Each rotor of a small quadcopter is driven by this gear on a vertical steel shaft. Heights are in mm from the motor's axis, which crosses the shaft at 90°.

- Pinion: PA6, 12 teeth, module 0.4, 20° pressure angle, profile shift +0.2, teeth from 3 to 4.4 from the crossing, nose at 2.0. The ratio is 1.83. Backlash 0.12. The gear goes above the pinion, so that tooth force and lift both push up.
- Shaft: knurl 1.56 over its crests from 0.5 to 3.7; a collar 2.4 across with its underside at 4.32, which runs against the upper bush.
- Lower bush: 3 across, top face at −2.3. If the rotor is pushed down, this bush must stop it before the teeth bottom.
- Housing bore: 9.6 diameter.
- Torque 1.9 mN·m in hover, 3.4 at most; 16,000 rpm at most.
- 240,000 a year.

Acetal suits a small fast gear: low friction, little uptake of water, and it runs well against a PA6 pinion. It is moulded with teeth, hub and bore in one piece.

The pinion's 12 teeth and the ratio give 22 here, with a shift of −0.2. The rim is 8.8 mm across, which leaves 0.4 mm all round in the housing. At 3.4 mN·m the teeth carry about 3.4 / 3.7 = 0.9 N at their mean radius.

The hub does more than hold the shaft. Upward it ends at 4.32 mm, so the gear is pressed on until it meets the collar and its height needs no gauge. Downward it reaches −2.26 mm, 0.04 above the lower bush, and lands there if the rotor is pushed down. The hub is 3.3 mm across at most, slim enough to pass the pinion's nose. The bore is 1.48 mm, 0.08 under the knurl.

The model, in build123d:

```python
"""Bevel gear."""

from functools import cache
from math import acos, asin, atan, atan2, cos, pi, radians, sin, sqrt, tan
from build123d import *

DRAFT = 0.6
LEAN = tan(radians(DRAFT))
SIDES = (1, -1)
UP = (Align.CENTER, Align.CENTER, Align.MIN)
MOTOR_Z = 6.7
MODULE, PINION_TEETH, GEAR_TEETH, SHIFT, BACKLASH, PRESSURE_ANGLE, DEDENDUM = 0.4, 12, 22, 0.2, 0.12, 20, 1.4
GEAR_R, TOOTH_IN = MODULE * GEAR_TEETH / 2, 3
GEAR_HUB_D, GEAR_BACK, GEAR_WEB = 3.3, 4, 1.1
BUSH_L = 2.5
LOWER_BUSH_Z = 1.9
UPPER_BUSH_Z = 11.7
FLOAT_UP, FLOAT_DOWN = 0.08, 0.04  # lift runs the collar on the upper bush; pushed down, the hub lands on the lower one with backlash to spare
COLLAR_T = 0.6
COLLAR_Z = UPPER_BUSH_Z - FLOAT_UP - COLLAR_T  # the gear is pressed up to it
KNURL_D = 1.56
KNURL_FIT = 0.08
GEAR_BORE = KNURL_D - KNURL_FIT


def boss(d, root, tip):
    """A round boss or hole with draft, on the z axis."""
    way = 1 if tip > root else -1
    return Solid.make_cone(d / 2, d / 2 - abs(tip - root) * LEAN, abs(tip - root), Plane((0, 0, root), x_dir=(1, 0, 0), z_dir=(0, 0, way)))


def lead_in(d, mouth, way, size=0.3):
    """The chamfer at the mouth of a bore on the z axis that runs the given way."""
    return Solid.make_cone(d / 2 + size, d / 2 - 0.1, size + 0.1, Plane((0, 0, mouth), x_dir=(1, 0, 0), z_dir=(0, 0, way)))


def rod(d, start, end):
    run = Vector(end) - Vector(start)
    return Solid.make_cylinder(d / 2, run.length, Plane(start, z_dir=run))


def toothed_cone(teeth, mate, shift, near, far, phase):
    """Spherical involute bevel teeth about z, with the apex at the origin, between two planes."""
    pitch, slant = atan2(teeth, mate), MODULE * sqrt(teeth ** 2 + mate ** 2) / 2
    base = asin(sin(pitch) * cos(radians(PRESSURE_ANGLE)))
    root, tip = pitch - atan(MODULE * (DEDENDUM - shift) / slant), pitch + atan(MODULE * (1 + shift) / slant)

    def roll(cone):
        swing = acos(min(cos(cone) / cos(base), 1))
        return swing / sin(base) - atan(tan(swing) / sin(base))

    def point(tooth, side, cone, z):
        half = (pi / 2 + 2 * shift * tan(radians(PRESSURE_ANGLE)) - BACKLASH / MODULE / 2) / teeth + roll(pitch) - roll(cone)
        turn = radians(phase) + 2 * pi * tooth / teeth + side * half
        return z * tan(cone) * cos(turn), z * tan(cone) * sin(turn)

    low = max(root, base)
    with BuildPart() as cone:
        for z in (near, far):
            with BuildSketch(Plane.XY.offset(z)):
                with BuildLine():
                    for k in range(teeth):
                        for s in SIDES:
                            ThreePointArc(*[point(k, s, angle, z) for angle in (low, (low + tip) / 2, tip)])
                            if low > root:
                                Line(point(k, s, root, z), point(k, s, low, z))
                        Line(point(k, -1, tip, z), point(k, 1, tip, z))
                        Line(point(k, 1, root, z), point(k + 1, -1, root, z))
                make_face()
        loft(ruled=True)
    return cone.part


@cache
def make_bevel_gear():
    top, bottom = COLLAR_Z - MOTOR_Z, LOWER_BUSH_Z + BUSH_L + FLOAT_DOWN - MOTOR_Z
    with BuildPart() as gear:
        add(toothed_cone(GEAR_TEETH, PINION_TEETH, -SHIFT, 1.2, GEAR_BACK, 180 / GEAR_TEETH))
        Cylinder(GEAR_R, 2 * GEAR_BACK + 1, mode=Mode.INTERSECT)
        Cylinder(TOOTH_IN, GEAR_BACK - GEAR_WEB, align=UP, mode=Mode.SUBTRACT)
        add([boss(GEAR_HUB_D, GEAR_BACK, bottom), boss(GEAR_HUB_D, GEAR_BACK, top)])
        add([rod(GEAR_BORE, (0, 0, bottom), (0, 0, top)), lead_in(GEAR_BORE, top, -1, 0.2)], mode=Mode.SUBTRACT)
    return gear.part


result = make_bevel_gear()
```
